Front half of the cover round an indoor robot's shoulders. 50 a year, no steel moulds. Datum: the middle of the shoulder axis.

- The rear half meets it on an upright plane 26 mm behind. It must slide on from the front, with head and legs in place.
- Screen: glass centred 94 mm ahead and 46 up, facing forward and sloped 43°. Its frame needs a 138 x 104 mm opening, 11 mm above the glass.
- On that slope: 68 mm speaker grilles 121 mm to each side and 2 mm above the glass's centre, and five 4.7 mm key pegs, 20 mm apart, 80 mm below the glass's centre.
- Leg tops of 55 mm radius turn about the axis, from 23° behind plumb to 20° ahead.
- Linings bonded inside its leg arches are screwed to the frame, and hold it.
- The body's cover, 146 mm in radius and leaning back 20°, ends 28 mm below the axis; the frame inside it runs on up.
- An oval tray needs a 248 x 212 mm opening above it, centred 78 mm behind.
- People lean a hand on it.

A shell this large suits vacuum forming: ABS over one cheap tool, then routing. The sheet must start at 6 mm for the 3 mm wall drawn here. About 0.15 m² of skin and 0.05 m² of margin are drawn from a 440 x 210 mm window, 2.2 times its area: 6 mm leaves about 2.8 mm on average, and 3 mm would leave only 1.4. Corners thin most, so the first shell is to be gauged there. It leaves the tool through the open seam side, a draw of about 195 mm, so walls, roof and floor all taper by 1.3°.

Edges are rounded to help the sheet stretch: 42 mm at the brow above the screen, 10 along the crease and 6 at the floor. Roof and screen face are slightly arched, which stiffens them under a hand.

The inside lies on the tool and is the exact face, so screen frame and grilles can be bonded there. The routed openings follow the neighbours: 138 x 104 mm for the screen, 73 mm round for each grille, which leaves a groove round it, and five 5 mm holes for the keys. Arches of 61 mm radius clear the leg tops by 6 mm through the whole swing. Sliding on is tighter: the corners of plain arches would be only 55.3 mm above the axis at the seam. Where they pass over the leg tops, these have tapered from 55 mm radius to 54.1, which would leave about 1 mm to spare, and a formed shell can lose that. So these corners are cut back level, 56.5 mm above the axis, which leaves 2.4 mm. The floor's opening follows the body's outline and lets the frame through.

CAD program (build123d, mm):

```python
"""Collar front."""

import math
from functools import cache
from build123d import *

BODY_LEAN, LEG_SWEEP = 20, 23
WALL = 3  # formed shells; their inside lies on the tool and is exact, so all that is bonded sits there
SEAM = 0.2  # half the gap between two shells
BARREL_R = 146
BARREL_REAR_FLAT = 14
COLLAR_SEAM_Y, COLLAR_TOP, COLLAR_FLOOR = 26, 94, -27
COLLAR_DRAFT, COLLAR_REAR_FALL = 1.3, 2.3  # both halves leave their tools
COLLAR_CROWN_R, FACE_CROWN_R, BROW_R, CREASE_R, FLOOR_R = 1700, 720, 42, 10, 6
COLLAR_FRONT_ROWS = [(-30, 165, 189, 2.4), (5, 174, 198, 2.9), (40, 177, 200, 3.2), (75, 174, 200, 3.2), (110, 166, 198, 3.1)]
COLLAR_REAR_ROWS = [(-30, 165, 152, 2.1), (5, 174, 184, 2.1), (40, 177, 195, 2.1), (75, 174, 191, 2.1), (110, 166, 180, 2.1)]
RECESS_Y, RECESS_A, RECESS_B = 78, 124, 106  # no dip in its rim under the chin, which would lock the shell on its tool
TRAY_TOP = 83
ARCH_R = 61
ARCH_CUT_X = 110
SCREEN_SLOPE, SCREEN_Y, SCREEN_Z = 43, -94, 46  # middle of the glass
SCREEN_W, SCREEN_H, SCREEN_DEPTH, SCREEN_BEVEL = 130, 98, 11, 3
GRILLE_X = 121
GRILLE_D = 68
GRILLE_GROOVE = 2.5
KEYS_Y = -82
KEY_PITCH = 20
LEG_FLARE = 7
LEG_TOP_R = 55
HANGING = (Align.CENTER, Align.CENTER, Align.MAX)


def sin(degrees):
    return math.sin(math.radians(degrees))


def cos(degrees):
    return math.cos(math.radians(degrees))


def tan(degrees):
    return math.tan(math.radians(degrees))


def prism(sketch, start, end, plane=Plane.XY):
    """The sketch, laid on plane and drawn out from start to end along its normal."""
    return Solid.extrude(plane.offset(start) * sketch.face(), plane.z_dir * (end - start))


def bore(places, d, depth):
    """Plain holes, down from each place, in the part that is being built."""
    with Locations(*places):
        Cylinder(d / 2, depth, align=HANGING, mode=Mode.SUBTRACT)


def surface(point, us, vs, inset):
    """The smooth face through point(u, v), moved in by inset along its normal."""
    def under(u, v):
        across, along = point(u + 0.01, v) - point(u - 0.01, v), point(u, v + 0.01) - point(u, v - 0.01)
        return point(u, v) - across.cross(along).normalized() * inset
    return Shell.make_loft([Wire(Edge.make_spline([under(u, v) for u in us], parameters=list(us))) for v in vs]).face()


SCREEN = Pos(0, SCREEN_Y, SCREEN_Z) * Rot(SCREEN_SLOPE, 0, 0)
ROOFS = {way: Pos(0, COLLAR_SEAM_Y, COLLAR_TOP) * Rot(slope, 0, 0) for way, slope in ((-1, COLLAR_DRAFT), (1, -COLLAR_REAR_FALL))}


def collar_wall_point(rows, way, z, turn):
    """A point of the collar's side wall; turn runs from 0 at the left seam to 180 at the right one."""
    def column(k):
        return sum(r[k] * math.prod((z - q[0]) / (r[0] - q[0]) for q in rows if q is not r) for r in rows)
    half, length, full = column(1), column(2), column(3)
    reach = (abs(cos(turn)) ** full + abs(sin(turn)) ** full) ** (-1 / full)
    ahead = length * reach * sin(turn)
    return Vector((half - ahead * tan(COLLAR_DRAFT)) * reach * cos(turn), COLLAR_SEAM_Y + way * ahead, z)


def crowned(radius, inset, at):
    """What lies under a face that is arched across x; its ridge is the y axis of at."""
    with BuildPart() as slab:
        with BuildSketch(Plane.XZ):
            with BuildLine():
                r, half = radius - inset, 200
                edge = math.sqrt(r * r - half * half) - radius
                ThreePointArc((-half, edge), (0, -inset), (half, edge))
                Polyline((half, edge), (half, -400), (-half, -400), (-half, edge))
            make_face()
        extrude(amount=400, both=True)
    return at * slab.part.solid()


@cache
def collar_body(way, inset=0.0, past=0.0):
    """Front (way -1) or rear (way 1) half of the collar, to past beyond the seam."""
    rows, back = COLLAR_FRONT_ROWS if way < 0 else COLLAR_REAR_ROWS, 15
    wall = surface(lambda turn, z: collar_wall_point(rows, way, z, turn if way > 0 else 180 - turn), range(-12, 193, 6), range(-40, 111, 10), inset)
    roof = crowned(COLLAR_CROWN_R, inset, ROOFS[way])
    if way < 0:
        roof = (roof & crowned(FACE_CROWN_R, inset, SCREEN * Pos(0, 0, SCREEN_DEPTH))).solid()
        roof = roof.fillet(BROW_R - inset, roof.edges().sort_by_distance((0, SCREEN_Y + 50, COLLAR_TOP + 10))[:1])
    with BuildPart() as block:
        with Locations((0, COLLAR_SEAM_Y + way * (125 - back), 36)):
            Box(390, 250, 136)
        add(roof, mode=Mode.INTERSECT)
        split(bisect_by=Plane(Pos(0, COLLAR_SEAM_Y, COLLAR_FLOOR) * Rot(way * COLLAR_DRAFT, 0, 0)).offset(inset))
    half = min(block.part.solid().split(wall, Keep.ALL), key=lambda s: s.bounding_box().size.X)
    flank = half.faces().filter_by(GeomType.BSPLINE).sort_by(SortBy.AREA)[-1]
    crease = [e for e in flank.edges() if abs(e.center().Y - COLLAR_SEAM_Y + way * back) > 1 and e.center().Z > COLLAR_FLOOR + 10]
    half = half.fillet(CREASE_R - inset, crease)
    floor = half.faces().filter_by(GeomType.PLANE).sort_by(Axis.Z)[0]
    half = half.fillet(FLOOR_R - inset, floor.edges().filter_by(GeomType.LINE, reverse=True))
    return half.split(Plane((0, COLLAR_SEAM_Y - way * past, 0), z_dir=(0, way, 0)))


@cache
def arch_sketch(grow=0.0):
    """The collar's opening round the top of a leg, wide enough for the whole fold."""
    with BuildSketch() as arch:
        with BuildLine():
            r, ahead, behind = ARCH_R + grow, -BODY_LEAN - LEG_FLARE, LEG_SWEEP + LEG_FLARE
            a, b = Vector(-r * cos(ahead), -r * sin(ahead)), Vector(r * cos(behind), r * sin(behind))
            ThreePointArc(a, (0, r), b)
            Polyline(b, b + Vector(sin(behind), -cos(behind)) * 80, a + Vector(sin(ahead), -cos(ahead)) * 80, a)
        make_face()
    return arch.sketch


GRILLE_TURN = math.degrees(math.asin(GRILLE_X / FACE_CROWN_R))
GRILLES = [SCREEN * Pos(s * GRILLE_X, 2, SCREEN_DEPTH - FACE_CROWN_R * (1 - cos(GRILLE_TURN))) * Rot(0, 0, 90 - 90 * s) for s in (1, -1)]
KEYS_SUNK = 5
KEY_PEG_D = 5
KEY_PEG_Y = 2
KEY_PEGS = [Pos(KEY_PITCH * k, KEY_PEG_Y) for k in range(-2, 3)]
KEY_STRIP = Pos(0, KEYS_Y, SCREEN_DEPTH - KEYS_SUNK)
COLLAR_HOLE_TOP = COLLAR_FLOOR + 13


def screen_window_sketch():
    with BuildSketch() as window:
        RectangleRounded(SCREEN_W + 2 * SCREEN_BEVEL + 2, SCREEN_H + 2 * SCREEN_BEVEL, 2.2)  # corners as a router leaves them
    return window.sketch


def recess_sketch():
    with BuildSketch() as recess:
        with Locations((0, RECESS_Y)):
            Ellipse(RECESS_A, RECESS_B)
    return recess.sketch


def barrel_hole_sketch(way):
    """The opening in the collar's floor, to the outline of the leaning body's cover, which ends just under it."""
    flat, z = BARREL_REAR_FLAT if way > 0 else 0, COLLAR_FLOOR + 5
    r = math.hypot(BARREL_R, flat) + 2.5
    with BuildSketch() as hole:
        with Locations((0, z * tan(BODY_LEAN) - flat / cos(BODY_LEAN))):
            Ellipse(r, r / cos(BODY_LEAN))
    return hole.sketch


def collar_half(way):
    with BuildPart() as shell:
        add(collar_body(way, 0, -SEAM))
        add(collar_body(way, WALL, 2), mode=Mode.SUBTRACT)
        add(prism(recess_sketch(), TRAY_TOP - 3, 110), mode=Mode.SUBTRACT)
        add(prism(barrel_hole_sketch(way), -40, COLLAR_HOLE_TOP), mode=Mode.SUBTRACT)
        for start, end in ((ARCH_CUT_X, 200), (-200, -ARCH_CUT_X)):
            add(prism(arch_sketch(), start, end, Plane.YZ), mode=Mode.SUBTRACT)
    return shell.part


with BuildPart() as shell:
    add(collar_half(-1))
    # the arches' corners at the seam are cut back level, since they pass over the leg tops as the shell slides on
    Box(400, COLLAR_SEAM_Y + 2, LEG_TOP_R + 1.5, align=(Align.CENTER, Align.MIN, Align.MIN), mode=Mode.SUBTRACT)
    add(SCREEN * prism(screen_window_sketch(), -2, 20), mode=Mode.SUBTRACT)
    bore([at * Pos(0, 0, 10) for at in GRILLES], GRILLE_D + 2 * GRILLE_GROOVE, 22)
    bore([SCREEN * KEY_STRIP * p * Pos(0, 0, 6) for p in KEY_PEGS], KEY_PEG_D, 7)

result = shell.part
```
